This quarter of a round tray's wooden rim carries a lifting handle. Datum: tray axis and rim underside; angles from the segment's middle.

- Next segments: joints at ±45°, wall from radius 214.5 to 228.5, height 55. Dowels 5 × 30 at radius 221.5, heights 20 and 44.
- Floor: edge 6 thick and 439 ±1 across, its underside at height 6; below that, 426.6 across.
- Handle: steel bow with legs on radial planes at ±16°, feet at height 27, centred on radius 221.75. Screws 3 × 25, square to the legs, at heights 33 and 43.5. It pulls up with 120 N; fingers need the space between the legs.
- Trim strips: 26 × 0.5, mid-height 27.5, starting at ±16.75° and crossing the joints. Nails 1.4 × 10 at ±19° (height 27.5) and ±17.8° (heights 17 and 38). No hand may catch an edge.

Heated rooms, damp cloth, 40,000 a year.

Acacia, routed from a plank with the grain along the chord. The grain is then nearly in line with the wall at the notch and 45° off at the joints. Glue alone is weak there, so each end has two dowel holes, 5 mm wide and 16 mm deep.

The floor's groove is 6.2 mm high and 6.5 mm deep, above a 6 mm lip. It leaves 7.5 mm of wall outside it.

The notch is 28 mm deep with radial ends. A drill square to one end passes outside the rim at the other, so the 2.1 mm pilots, 20 mm deep, can be drilled straight along the middle of the wall. The sill's edges are rounded 1 mm for the fingers, like the long edges of the rim.

The strips lie in recesses 0.6 mm deep and 26.6 mm high, which puts their faces 0.1 mm below the wood. The nails get 1 mm pilots, 7 mm deep.

The part in CadQuery (millimetres):

```python
"""Notched rim segment."""

import cadquery as cq
import math

EASE = 1  # radius on the long edges of the rim and of the notch's sill
GLUE_LINE = 0.2  # play in the floor's groove, closed by a waterproof, gap-filling glue
DOWEL_D = 5
DOWEL_DEPTH = 16
RIM_R, RIM_T, RIM_H = 228.5, 14, 55
RIM_RI = RIM_R - RIM_T
SEGMENT_ARC = 90
NOTCH_ARC = 32
NOTCH_H = 28
RIM_DOWEL_ZS = (20, 44)
FLOOR_T = 12
TONGUE_T = 6
GROOVE_DEPTH = 6.5
GROOVE_W, LIP_T = TONGUE_T + GLUE_LINE, FLOOR_T - TONGUE_T
HANDLE_W = 13.5
HANDLE_R = RIM_R - HANDLE_W / 2
SCREW_ZS = (6, 16.5)
HANDLE_PILOT_D, HANDLE_PILOT_DEPTH = 2.1, 20
BAND_W = 26
BAND_SETBACK = 3
BAND_Z = RIM_H / 2
RECESS_DEPTH, RECESS_PLAY, RECESS_END_R = 0.6, 0.3, 6  # the band is let into the rim, so that no hand meets its edges
BAND_R, RECESS_W = RIM_R - RECESS_DEPTH, BAND_W + 2 * RECESS_PLAY
BAND_ARC = 180 - NOTCH_ARC - 2 * math.degrees(BAND_SETBACK / BAND_R)
NAIL_COUNT = 6
NAIL_INSET = 9
PIN_INSET = 4
PIN_SPACING = 21
NAIL_PILOT_D = 1
NAIL_PILOT_DEPTH = 7


def polar(radius, angle):
    """A point in plan, at this angle in degrees."""
    return radius * math.cos(math.radians(angle)), radius * math.sin(math.radians(angle))


def turned(angle):
    """A turn about the rim's axis."""
    return cq.Location((0, 0, 0), (0, 0, 1), angle)


def on_band(angle, z):
    """A place in the band's recess, facing out, so many degrees from the middle of the band."""
    return turned(angle) * cq.Location((BAND_R, 0, BAND_Z + z), (0, 1, 0), 90)


NAIL_ARC = BAND_ARC - 2 * math.degrees(NAIL_INSET / BAND_R)
PIN_ARC = BAND_ARC - 2 * math.degrees(PIN_INSET / BAND_R)
NAILS = [on_band(NAIL_ARC * (k / (NAIL_COUNT - 1) - 0.5), 0) for k in range(NAIL_COUNT)]
PINS = [on_band(end * PIN_ARC / 2, side * PIN_SPACING / 2) for end in (-1, 1) for side in (-1, 1)]
RIM_DOWELS = [
    turned(end * SEGMENT_ARC / 2) * cq.Location((RIM_R - RIM_T / 2, 0, z), (1, 0, 0), -90 * end)
    for end in (1, -1)
    for z in RIM_DOWEL_ZS
]
SILL_Z = RIM_H - NOTCH_H
HANDLE_PILOTS = [
    turned(end * NOTCH_ARC / 2) * cq.Location((HANDLE_R, 0, SILL_Z + z), (1, 0, 0), 90 * end)
    for end in (1, -1)
    for z in SCREW_ZS
]
NOTCHED_BANDS = [SEGMENT_ARC, -SEGMENT_ARC]


def nail_pilots(band_turns):
    """The nails and pins that fall on a rim segment, from bands at these angles to it."""
    places = [turned(turn) * place for turn in band_turns for place in NAILS + PINS]
    points = [place.toTuple()[0] for place in places]
    return [p for p, (x, y, _) in zip(places, points) if abs(math.degrees(math.atan2(y, x))) < SEGMENT_ARC / 2]


def drill(body, places, diameter, depth):
    """Blind holes, each going down from its place."""
    bit = cq.Solid.makeCylinder(diameter / 2, depth, cq.Vector(0, 0, 0), cq.Vector(0, 0, -1))
    return body.cut(cq.Compound.makeCompound([bit.moved(place) for place in places]))


def band_recess(turn):
    """The round-ended slot that lets a band into the rim."""
    start, end = turn - BAND_ARC / 2, turn + BAND_ARC / 2
    outer_r = BAND_R + 2 * RECESS_END_R
    return (
        cq.Workplane("XY", origin=(0, 0, BAND_Z))
        .moveTo(*polar(BAND_R, start))
        .threePointArc(polar(BAND_R, turn), polar(BAND_R, end))
        .tangentArcPoint(polar(outer_r, end), relative=False)
        .threePointArc(polar(outer_r, turn), polar(outer_r, start))
        .tangentArcPoint(polar(BAND_R, start), relative=False)
        .close()
        .extrude(RECESS_W / 2, both=True)
    )


def rim_segment(band_turns):
    section = (
        cq.Sketch()
        .push([(RIM_RI + RIM_T / 2, RIM_H / 2)])
        .rect(RIM_T, RIM_H)
        .reset()
        .vertices()
        .fillet(EASE)
        .reset()
        .push([(RIM_RI + GROOVE_DEPTH / 2, LIP_T + GROOVE_W / 2)])  # groove for the floor
        .rect(GROOVE_DEPTH, GROOVE_W, mode="s")
        .reset()
    )
    segment = (
        cq.Workplane("XZ")
        .placeSketch(section)
        .revolve(SEGMENT_ARC, (0, 0, 0), (0, 1, 0))
        .rotate((0, 0, 0), (0, 0, 1), -SEGMENT_ARC / 2)
    )
    for turn in band_turns:  # recess for the band
        segment = segment.cut(band_recess(turn))
    segment = drill(segment, RIM_DOWELS, DOWEL_D, DOWEL_DEPTH)
    return drill(segment, nail_pilots(band_turns), NAIL_PILOT_D, NAIL_PILOT_DEPTH)


notch = (
    cq.Workplane("XY", origin=(0, 0, SILL_Z))
    .polyline([(0, 0), polar(2 * RIM_R, -NOTCH_ARC / 2), polar(2 * RIM_R, NOTCH_ARC / 2)])
    .close()
    .extrude(NOTCH_H)
)
rim = (
    rim_segment(NOTCHED_BANDS)
    .cut(notch)
    .edges("%CIRCLE")
    .filter(lambda e: abs(e.Center().z - SILL_Z) < 0.1)
    .fillet(EASE)
)
rim = drill(rim, HANDLE_PILOTS, HANDLE_PILOT_D, HANDLE_PILOT_DEPTH)

result = rim
```
